Two parallel shafts in a robot wrist, 112 mm apart, are linked by a gear on each and an idler halfway, which has 28 teeth of module 2, cut 0.06 mm thin, and is 13.6 mm wide. Design the gear for the shafts, needed 100 times a year, for 60 Nm at peak in both directions, in oil. Each shaft is 17 mm thick with a 5 mm key, 22 mm long; measured from the face of its tapered roller bearing, the idler runs from 15.2 to 28.8 mm, and a shaft nut must clamp gear and bearing together at 28 mm. Up to 14 mm the gear lies inside a 40 mm bore. The shop can't grind teeth.

Half of 112 mm is 56 mm between centres, so at module 2 this gear also has 28 teeth. At 60 Nm the teeth push with 60 / 0.028 = 2,140 N. On a 13 mm face that means about 1,150 MPa of contact pressure, too much for soft steel, so 16MnCr5 is case-hardened.

The teeth are hobbed to size before hardening and cut 0.06 mm thin, which leaves 0.12 mm backlash in the pair for distortion.

A 26 mm hub, 15 mm long, reaches into the bore to the bearing. Hub and teeth together measure 28 mm, so one nut clamps gear and bearing together. The hub also gives the key its full length: 60,000 / 8.5 / (17 x 2) is about 210 MPa on its flank at peak, without counting the nut's grip. The keyway is broached.

CAD program (build123d, mm):

```python
"""Transfer gear. z = 0 is the teeth's face on the hub's side, 15 mm from the bearing's face; +z points to the nut."""

import math
from collections import namedtuple
from functools import cache
from build123d import *

Z = Vector(0, 0, 1)
PRESS = 0.03
SNUG = 0.02  # clearance of the idler's bore round its needle bearing
LEAD = 0.5  # lead-in chamfer
KEY_W = 5
KEY_ROOM = 2.3
Reducer = namedtuple("Reducer", "flange thick body spigot out carrier bore pilot bolts studs ring ratio kg")
RV4 = Reducer(222, 30, 186, 22, 55, 164, 52, 94, (18, 8, 204), (12, 8, 144), (105, 3), 50, 15)


def polar(r, angle):
    return r * math.cos(math.radians(angle)), r * math.sin(math.radians(angle))


def block(x0, x1, y0, y1, z0, z1):
    return Solid.make_box(x1 - x0, y1 - y0, z1 - z0, Plane((x0, y0, z0)))


def polygon(points, radius=0):
    """A sketch through corner points, rounded by one radius."""
    area = sum(a[0] * b[1] - b[0] * a[1] for a, b in zip(points, [*points[1:], points[0]]))
    with BuildSketch(mode=Mode.PRIVATE) as shape:
        Polygon(*(points if area > 0 else points[::-1]), align=None)
        if radius:
            fillet(shape.vertices(), radius)
    return shape.sketch


def both_ends(d):
    """A step's diameter at its start and at its end: a taper is given as the two."""
    return d if isinstance(d, tuple) else (d, d)


def contour(steps, inside=False, lead=LEAD, seal=None):
    """(radius, z) points along steps (start z, (diameter, end z), ...), with a lead-in on every outer corner. seal: (z, across, along) of a longer one."""
    z, points, side = steps[0], [], -1 if inside else 1
    sizes = [(None, None), *(both_ends(d) for d, _ in steps[1:]), (None, None)]
    for k, (_, end) in enumerate(steps[1:], 1):
        r0, r1 = (d / 2 for d in sizes[k])
        slope = (r1 - r0) / (end - z)
        first, last = (0 if d == 0 else lead if o is None else max(0, min(lead, side * (d - o) / 2)) for d, o in zip(sizes[k], (sizes[k - 1][1], sizes[k + 1][0])))
        first, last = (seal[1:] if seal and size and seal[0] == at else (size, size) for at, size in ((z, first), (end, last)))
        points += [(r0 - side * first[0], z), (r0 + slope * first[1], z + first[1]), (r1 - slope * last[1], end - last[1]), (r1 - side * last[0], end)]
        z = end
    return [p for k, p in enumerate(points) if k == 0 or math.dist(p, points[k - 1]) > 1e-6]


def turn(outside, inside=None, mode=Mode.ADD, nose=None, mouth=None):
    """Revolves a stepped piece about z. nose, mouth: a seal's lead-in, outside and inside."""
    bore = contour(inside, True, seal=mouth) if inside else [(0, outside[0]), (0, outside[-1][1])]
    revolve(Plane.XZ * polygon(contour(outside, seal=nose) + bore[::-1]), Axis.Z, mode=mode)


A4_FACE = -370
NEEDLE = (20, 24, 13)
RACEWAY = NEEDLE[1] + SNUG


def keyway(d, z0, z1):
    add(block(0, d / 2 + KEY_ROOM, -KEY_W / 2, KEY_W / 2, z0 - 1, z1 + 1), mode=Mode.SUBTRACT)


def zones(rv):
    """Where the spur stage, the holding flange, the discs and the output flange begin; the case's bore; the cranks' circle."""
    return [round(share * (rv.spigot + rv.out) - rv.spigot) for share in (0, 0.14, 0.3, 0.6)], (rv.body + rv.carrier) / 2, (rv.bore + rv.carrier) / 2


def input_journals(rv, end, origin=0):
    """Steps of an input shaft that runs in both flanges of the carrier, with a collar between them."""
    _, _, discs, front = zones(rv)[0]
    return (rv.bore - 0.1, origin + discs + 0.2), (rv.bore + 3, origin + front - 0.2), (rv.bore - 0.1, origin + end)


MODULE = 2
WHEEL_TEETH = 51
TRANSFER_TEETH = 28
BACKLASH = 0.12
WHEEL_W, TRANSFER_W = 16, 13
WHEEL_X = {"A4": -426, "A5": -444, "A6": -470}
WHEEL_TIP_CUT = 0.4  # off the tip diameter of gears with 51 teeth only
TRANSFER_HUB = (26, 15)
WHEEL_TAPER, TAPER_TOPS = 0.1, {"A5": (39, -427), "A6": (NEEDLE[0], -453)}  # the large end of each: diameter and z


def wheel_taper(axis, *zs):
    d, top = TAPER_TOPS[axis]
    return tuple(round(d - WHEEL_TAPER * (top - z), 2) for z in zs)


A4_INPUT = ((WHEEL_X["A4"], (54, WHEEL_X["A4"] + WHEEL_W), (60, -402), (RV4.bore - 2, -381), *input_journals(RV4, 40, A4_FACE)), (54, WHEEL_X["A4"] + 8), 42)


def flank(module, teeth, r):
    """Half the angle, in degrees, that an involute tooth of 20 degrees fills at radius r."""
    involute = lambda a: math.tan(a) - a
    base = module * teeth / 2 * math.cos(math.radians(20))
    return math.degrees((math.pi * module - BACKLASH) / (2 * module * teeth) + involute(math.radians(20)) - involute(math.acos(min(base / r, 1))))


def cut_teeth(teeth, z0, z1):
    pitch = MODULE * teeth / 2
    root, tip = pitch - 1.25 * MODULE, pitch + MODULE + 0.6
    start = max(root, pitch * math.cos(math.radians(20)))
    side = [polar(r, flank(MODULE, teeth, r) - 180 / teeth) for r in (start + (tip - start) * (k / 4) ** 1.5 for k in range(5))]
    foot = polar(root, flank(MODULE, teeth, start) - 180 / teeth)
    other = [(x, -y) for x, y in side]
    with BuildSketch(mode=Mode.PRIVATE) as gap:
        with BuildLine():
            Spline(*side)
            Spline(*other)
            Line(side[-1], other[-1])
            Polyline(side[0], *[foot, (foot[0], -foot[1])] * (start > root), other[0])
        make_face()
    extrude([Pos(0, 0, z0) * Rot(0, 0, (k + 0.5) * 360 / teeth) * gap.face() for k in range(teeth)], z1 - z0, dir=Z, mode=Mode.SUBTRACT)


def gear_blank(teeth, width, bore, hub=None):
    back = -hub[1] if hub else 0
    return (back, *([(hub[0], 0)] if hub else []), (MODULE * (teeth + 2) - WHEEL_TIP_CUT * (teeth == WHEEL_TEETH), width)), (back, (bore, width))


GEARS = {"A4": (WHEEL_TEETH, WHEEL_W, A4_INPUT[1][0] - PRESS), **{axis: (WHEEL_TEETH, WHEEL_W, wheel_taper(axis, WHEEL_X[axis], WHEEL_X[axis] + WHEEL_W)) for axis in TAPER_TOPS},
         "transfer": (TRANSFER_TEETH, TRANSFER_W, 17, TRANSFER_HUB), "idler": (TRANSFER_TEETH, TRANSFER_W + 0.6, RACEWAY)}


@cache
def make_spur_gear(use):
    teeth, width, bore, *_ = GEARS[use]
    blank = gear_blank(*GEARS[use])
    with BuildPart() as gear:
        turn(*blank)
        cut_teeth(teeth, 0, width)
        if use != "idler":
            keyway(sum(both_ends(bore)) / 2, blank[0][0], width)
    return gear.part


result = make_spur_gear('transfer')
```
